Where a servo's flat three-core lead, 4.5 x 1.5 mm, leaves the case, something must close the gap, keep the cores off the hard edge and resist a tug. The opening is 6.2 mm wide and 3.2 mm high in a wall 1 mm thick, centred on the lead, and is split between two case parts that close on each other vertically; the lead is threaded before it is soldered inside. The servo is then tipped lead first through a panel hole 20.5 mm wide, under a mounting ear that reaches 6.7 mm beyond the wall; use is indoors, at 20,000 a year.

Because the opening is split, the grommet can be trapped as the case closes and needs no glue. It is moulded in soft TPE, which gives under the squeeze.

The neck is 6.2 mm wide and 3.5 mm high, 0.3 mm more than the opening, so the closing case compresses it. A flange 0.9 mm thick on each side of the wall, 8.0 x 3.8 mm, stops it from being pulled out or pushed in.

The slot is 4.3 x 1.3 mm, 0.2 mm under the lead both ways, and grips it along its whole length. Outside, a tapered sleeve 3.4 mm long spreads the bend. It ends 4.3 mm from the wall, within the reach of the ear.

A slide forms the slot, and the mould parts through it. The gate is on the inner flange, out of sight.

CAD program (CadQuery, mm):

```python
"""Grommet. Its origin is the middle of the lead, in the outer face of the case."""

import cadquery as cq

MID_WALL = 1.0
CORNER_R = 1.0
EDGE_R = 0.5
WIRE_D = 1.5
NECK_W, NECK_H, GROMMET_SQUEEZE, LEAD_GRIP = 6.2, 3.2, 0.15, 0.1
FLANGE_W, FLANGE_H, FLANGE_T = 8.0, 3.8, 0.9
SLEEVE_W, SLEEVE_H, SLEEVE_L, SLEEVE_TAPER = 6.8, 3.6, 3.4, 3


def rounded_rect(width, height, radius):
    return cq.Sketch().rect(width, height).vertices().fillet(radius)


# neck, squeezed in the notch
grommet = (
    cq.Workplane("XZ")
    .placeSketch(rounded_rect(NECK_W, NECK_H + 2 * GROMMET_SQUEEZE, EDGE_R))
    .extrude(MID_WALL)
)

for offset in (-FLANGE_T, MID_WALL):  # a flange each side of the wall
    flange = (
        cq.Workplane("XZ")
        .workplane(offset=offset)
        .placeSketch(rounded_rect(FLANGE_W, FLANGE_H, EDGE_R))
        .extrude(FLANGE_T)
    )
    grommet = grommet.union(flange)

# sleeve
sleeve = (
    cq.Workplane(cq.Plane(origin=(0, FLANGE_T, 0), xDir=(1, 0, 0), normal=(0, 1, 0)))
    .placeSketch(rounded_rect(SLEEVE_W, SLEEVE_H, CORNER_R))
    .extrude(SLEEVE_L, taper=SLEEVE_TAPER)
)
grommet = grommet.union(sleeve)

# the slot grips the lead
slot = (
    cq.Workplane("XZ")
    .slot2D(3 * WIRE_D - 2 * LEAD_GRIP, WIRE_D - 2 * LEAD_GRIP)
    .extrude(FLANGE_T + SLEEVE_L, both=True)
)

result = grommet.cut(slot)
```
